A palletizing robot stands on a hollow steel column inside a cabinet. This piece spreads the column's load into the machine base. Datum: the column's axis on the base's flat top, x sideways, y rearward.

- Column above: 250 mm square outside, centred, joined for good.
- Base below: eight M16 threads at x ±175 and y ±45, ±130. They begin 8 mm under the base's top and are 20 mm deep.
- Load: 4,000 N m at worst, from any direction, and about 4 kN of weight. The direction swings with every lift, for 7.2 million lifts.
- Room: x ±228; a bracket's foot lies on the base from 185 mm forward of the axis.
- Dry inside of a cabinet in a dusty hall.
- 150 a year.

The eight threads set the pattern, so a flat plate does the job: S235, laser-cut to 420 × 330 × 20 mm, with 10 mm corner radii and 17.5 mm holes. It needs no tool. It is powder-coated after welding.

With the moment tipping it forward, an outermost screw takes 4,000,000 × 130 / (4 × 130² + 4 × 45²) = 6.9 kN, little for an M16. Each hole's centre keeps 35 mm to the nearest edges.

At 20 mm thick, the plate takes M16 × 50 screws: 20 + 8 + 20 = 48 mm, so they use the whole thread. The screw heads stand 38 mm from the column's wall, which leaves room for a heavy fillet weld and a key.

The plate still bends between its screws. That draws load to the column's corners, so the weld there needs the most care.

The part in FreeCAD (millimetres):

```python
"""Pedestal foot."""

import FreeCAD as App
import Part
from FreeCAD import Vector

CLEAR = {3: 3.4, 4: 4.5, 5: 5.5, 6: 6.6, 8: 9, 10: 11, 16: 17.5}
THICK_T = 20
RIB_X = 210
PEDESTAL_W, PEDESTAL_L = 2 * RIB_X, 330
PEDESTAL_BOLTS = [(x, y) for x in (-175, 175) for y in (-130, -45, 45, 130)]


def make_plate(w, length, t, holes, corner):
    """A flat laser-cut plate."""
    plate = Part.makeBox(w, length, t, Vector(-w / 2, -length / 2, 0))
    upright = [e for e in plate.Edges if e.BoundBox.ZLength > t / 2]
    return plate.makeFillet(corner, upright).cut(holes)


holes = [Part.makeCylinder(CLEAR[16] / 2, THICK_T, Vector(x, y, 0)) for x, y in PEDESTAL_BOLTS]

result = make_plate(PEDESTAL_W, PEDESTAL_L, THICK_T, holes, corner=10)
Part.show(result)
```
